- Two gearboxes hang side by side on their output shafts. This part alone keeps both from turning.
- It passes through both walls of a hull. Measured from the hull's middle, the walls run from 125 to 130 mm on each side, with 25.3 mm holes.
- Each gearbox has a rubber bush centred 66 mm from the middle, on a steel sleeve of 25.1 mm bore that reaches from 8 to 124 mm.
- A bought clamping collar, 25 mm bore and 15 mm wide, sits between the sleeves and holds the part endwise.
- Force at each bush: 5.2 kN at peak torque, 6.6 kN for a moment, both ways.
- A moving rubber belt passes 138 mm from the middle, outside each wall.
- It is pushed in from one side after the gearboxes are in place. Damp and dust outside the walls. 50 a year.

With both bushes pushing the same way, the bar bends between the walls: 5.2 kN x (127.5 - 66) mm = 320 N m. On 25 mm diameter that is 208 MPa, and 265 MPa at the momentary 6.6 kN. Mild steel would yield at the second figure, so I use C45.

Bright bar already has the diameter that sleeves, collar and wall holes want. The lathe only faces it to 260 mm and puts a 0.8 mm chamfer on each end, which leads it through two walls and two sleeves. At that length the ends are flush with the hull's outsides and stay 8 mm from the belts.

There is no head, groove or thread: the collar clamps on the plain bar and takes the end forces. Zinc plating keeps the exposed ends from rusting into the walls.

The part in build123d (millimetres):

```python
"""Torque pin, drawn along Z from one end: the hull's middle is at z = 130."""

from build123d import *

LEAD = 0.8  # lead-in chamfer on turned edges
HULL_Y = 130
PIN_D = 25


def contour(steps, inside=False):
    """Radius and z along a stepped outside or bore, with a lead-in on each free edge."""
    way, points, start = -1 if inside else 1, [], 0
    for k, (d, end) in enumerate(steps):
        before, after = (not 0 <= n < len(steps) or way * (d - steps[n][0]) > 4 * LEAD for n in (k - 1, k + 1))
        points += [(d / 2 - way * LEAD, start), (d / 2, start + LEAD)] if before else [(d / 2, start)]
        points += [(d / 2, end - LEAD), (d / 2 - way * LEAD, end)] if after else [(d / 2, end)]
        start = end
    return points


def turned_section(outside, inside=None):
    bore = contour(inside, True) if inside else [(0, 0), (0, outside[-1][1])]
    with BuildSketch(Plane.XZ) as sketch:
        Polygon(*contour(outside), *bore[::-1], align=None)
    return sketch.sketch


with BuildPart() as pin:
    revolve(turned_section([(PIN_D, 2 * HULL_Y)]), Axis.Z)

result = pin.part
```
